Cover for the gear case that is also a floor robot's left suspension arm. Origin: pivot axis at the case's rim; x to the axle, y up, z outward.

- Case outline: radius 16 about the pivot, 19 about the axle at x 52.8; 2.2 mm screws at (-8, 0), (40.5, ±15.2).
- Gear pins, 2 mm, at x 15.5 and 32, ending at z 1.9, perhaps 0.5 more; their gears end at z -7 and -0.5.
- Axle 6 mm in a bush 10 x 6, z 0 to 6; 64 N radial in a hard landing.
- Pivot pin 4 x 10, its inner half grooved to hold in the cover, running in a fixed saddle at z 5.3 to 9.
- Spring: 5 N rearward at (-3.1, 29.3, -3.6). The same point works a switch lever at z -12 to -9.
- Fixed stops for the 22° swing: on the edge 19 above the axle, and 4 behind the spring point.
- Wheel: starts at z 3.5, hollow inside radius 25.5.
- Dusty; 100,000 a year.

One moulding can close the case and carry bush, pivot pin and spring, so I make it in ABS, parted at the face that meets the rim. The plate is 2.4 mm thick and follows the case's outline.

The bush sits in a boss with a 9.94 mm bore that grips over its deepest 3 mm; 64 N on 3 x 10 mm is about 2 MPa. The pivot pin is pressed 6 mm deep into a 3.96 mm hole and stands out 4 mm. That hole is a plain pin's: it stretches the boss by 1% before the grooves' raised edges add their share, and the 2 mm wall may split. The edges hold the pin by themselves, so the hole must grow to 3.985 mm, which leaves 0.4%.

Both gear pins enter blind holes with 0.8 mm to spare, so a long pin can't hold the cover off. Bosses round them reach to 0.2 mm from the gears and keep these in place.

A horn rises to the spring point, its tip 4 mm in radius to meet the stop. A rib 1.8 mm high stiffens it, because the spring pulls beside the plate and twists it. The peg is 12 mm long, so it holds the spring near its root and works the switch with its end. At the root the spring bends it with 5 x 3.6 = 18 N mm, about 3 MPa.

The part in OpenSCAD (millimetres):

```openscad
// Left gear cover. Closes the gear case, and carries the outer pivot pin and the horn for the spring. Here z 0 lies 19 mm inside the case's rim, so the rim is at z 19.

$fn = 96;

eps = 0.01;
ORIGIN = [[0, 0]];
WALL = 2.4;
DRAFT = 1;
RIB_DRAFT = 0.6;
SMALL_CLEAR = 2.4;
PRESS = 0.06;  // interference of the bush
TIGHT = 0.99;  // a plain pin's hole in ABS, over its size, too tight for the grooved pivot pin
PINION = 12;
STAGE_1 = [0.5, 50];
STAGE_2 = [0.5, 54];
STAGE_3 = [0.8, 40];
PIN_1 = STAGE_1[0] * (PINION + STAGE_1[1]) / 2;
PIN_2 = PIN_1 + STAGE_2[0] * (PINION + STAGE_2[1]) / 2;
ARM_L = PIN_2 + STAGE_3[0] * (PINION + STAGE_3[1]) / 2;
LAYER_3 = 12;
GEAR_PIN = 2;
PIN_Z = 0.9;
PIN_ROOM = 0.8;  // the pins may be 0.5 over their length
WHEEL_PIN_L = 20;
SHAFT_D = 5.96;
PIVOT_Z = 28.5;
WHEEL_R = 33;
DROOP = 22;
ARM_TILT = asin((WHEEL_R - PIVOT_Z) / ARM_L);
ARM_R = [16, 19];
ARM_DEPTH = 19;
ARM_SCREWS = [[-8, 0], [40.5, 15.2], [40.5, -15.2]];
PIVOT_PIN = 4;
HORN_R = 29.5;
HORN_TIP = 4;
HORN_PEG = 4;
HORN = [-HORN_R * sin(DROOP / 2 - ARM_TILT), HORN_R * cos(DROOP / 2 - ARM_TILT)];
SINTERED_BUSH_OD = 10;  // outside diameter
SINTERED_BUSH_L = 6;  // length
BUSH_D = SINTERED_BUSH_OD;
BUSH_L = SINTERED_BUSH_L;

function lean(height, draft = DRAFT) = abs(height) * tan(draft);

// Two circles and the tangents between them.
module link(a, ra, b, rb) {
    hull() {
        translate(a) circle(ra);
        translate(b) circle(rb);
    }
}

// A link at height root, narrowing by the draft up or down to tip.
module prism(a, ra, b, rb, root, tip, draft = DRAFT) {
    hull() {
        pegs([a], root, tip, 2 * (ra - lean(tip - root, draft)), draft);
        pegs([b], root, tip, 2 * (rb - lean(tip - root, draft)), draft);
    }
}

module plate(z0, z1) {
    translate([0, 0, z0]) linear_extrude(z1 - z0) children();
}

// Drafted bosses, d across at the tip; cut, they are cored holes.
// The root runs on by eps, into the plate or out of the mouth.
module pegs(places, root, tip, d, draft = RIB_DRAFT) {
    h = abs(tip - root) + eps;
    wide = d / 2 + lean(h, draft);
    for (p = places)
        translate([p[0], p[1], tip > root ? root - eps : tip])
            cylinder(h = h, r1 = tip > root ? wide : d / 2, r2 = tip > root ? d / 2 : wide);
}

module discs(places, z0, z1, d) {
    for (p = places)
        translate([p[0], p[1], z0]) cylinder(h = z1 - z0, d = d);
}

// A cored bore for a press fit, open downwards: it grips over its deepest part, and has a lead-in from there.
module seat(places, floor_z, mouth, d) {
    grip = floor_z - 3;
    discs(places, grip - eps, floor_z, d);
    pegs(places, mouth, grip, d + 0.2, DRAFT);
}

module arm_outline() {
    link([0, 0], ARM_R[0], [ARM_L, 0], ARM_R[1]);
}

axle = [[ARM_L, 0]];
out = ARM_DEPTH + WALL;
gear_pins = [[PIN_1, 0], [PIN_2, 0]];

difference() {
    union() {
        plate(ARM_DEPTH, out) {
            arm_outline();
            link([0, 0], 7, HORN, HORN_TIP);
        }
        prism([0, 0], 5.4, HORN, HORN_TIP - 0.5, out, out + 1.8);  // stiffens the horn against twisting
        pegs([HORN], ARM_DEPTH, ARM_DEPTH - 12, HORN_PEG - 0.2);
        pegs(ORIGIN, ARM_DEPTH, 16.5, PIVOT_PIN + 4);
        pegs(ORIGIN, out, 24, PIVOT_PIN + 4);
        pegs([[PIN_1, 0]], ARM_DEPTH, LAYER_3 + 0.2, 5.4);
        pegs([[PIN_2, 0]], ARM_DEPTH, ARM_DEPTH - 0.3, 5.4);
        discs(gear_pins, out - eps, PIN_Z + WHEEL_PIN_L + PIN_ROOM + 1, 5.4);
        pegs(axle, out, ARM_DEPTH + BUSH_L + 1, BUSH_D + 3.6);
    }
    discs(ORIGIN, 18, 24 + eps, PIVOT_PIN * TIGHT);
    pegs(gear_pins, LAYER_3, PIN_Z + WHEEL_PIN_L + PIN_ROOM, GEAR_PIN + 0.03);
    seat(axle, ARM_DEPTH + BUSH_L, ARM_DEPTH, BUSH_D - PRESS);
    discs(axle, ARM_DEPTH - eps, ARM_DEPTH + BUSH_L + 1 + eps, SHAFT_D + 0.6);
    discs(ARM_SCREWS, ARM_DEPTH - eps, out + eps, SMALL_CLEAR);
}
```
